- Holds an ultrasonic height probe steady in a small quadcopter and keeps the shell, which shakes with the motors, from touching it.
- Heights are measured down from the circuit board's underside, on the probe's axis.
- Probe: a cylinder 9.8 mm across and 7.0 mm long, standing on the board; its far end must stay open.
- Housing socket: starts 1.0 mm down, 14.0 mm across outside. Its bore narrows from 11.9 to 11.8 mm and ends at a ledge 6.1 mm down. The probe stands 0.9 mm into a 10.4 mm hole in this ledge, with 0.3 mm free all round.
- The housing is screwed up against the board last, so the part must find its way into the socket blind.
- 0 to 40 °C, humid air.
- 200,000 a year.

The shell shakes with the motors, so nothing hard may bridge the gap between it and the probe; what comes through the circuit board, this part can't stop. A silicone ring does that, pressed in a mould.

Its bore is 9.7 mm, so it grips the 9.8 mm probe lightly, by 0.1 mm. Moulded silicone varies by 0.1 to 0.2 mm either way at this size, so some rings will be loose on the probe. The housing must therefore be fitted with the quadcopter on its back, where the ring rests on the board by its own weight. The outside is 11.9 mm, which fills the tapering socket with a slight squeeze. The wall is then 1.1 mm.

A flange 13.8 mm across covers the socket's rim. It is 1.15 mm thick in a 1.0 mm gap, so closing the housing clamps it by 0.15 mm and the sleeve can't creep out. The ring is 5.0 mm long and ends 1.1 mm before the ledge, leaving the probe's far end free. The leading edge is bevelled over the last 0.5 mm so that it enters the socket unseen.

The part in CadQuery (millimetres):

```python
"""Probe sleeve. Its flange is clamped between the housing's socket and the board, whose underside is z = 0; the sleeve hangs below it."""

import cadquery as cq

THIN = 1.0
PROBE_D = 9.8
SLEEVE_D, SLEEVE_H = 11.8, 5.0

bore, r, flange = PROBE_D / 2 - 0.05, SLEEVE_D / 2 + 0.05, SLEEVE_D / 2 + 1
sleeve = (
    cq.Workplane("XZ")
    .polyline([(bore, 0), (flange, 0), (flange, -THIN - 0.15), (r, -THIN - 0.15), (r, 0.5 - SLEEVE_H), (r - 0.4, -SLEEVE_H), (bore, -SLEEVE_H)])
    .close()
    .revolve(360, (0, 0, 0), (0, 1, 0))
)

result = sleeve
```
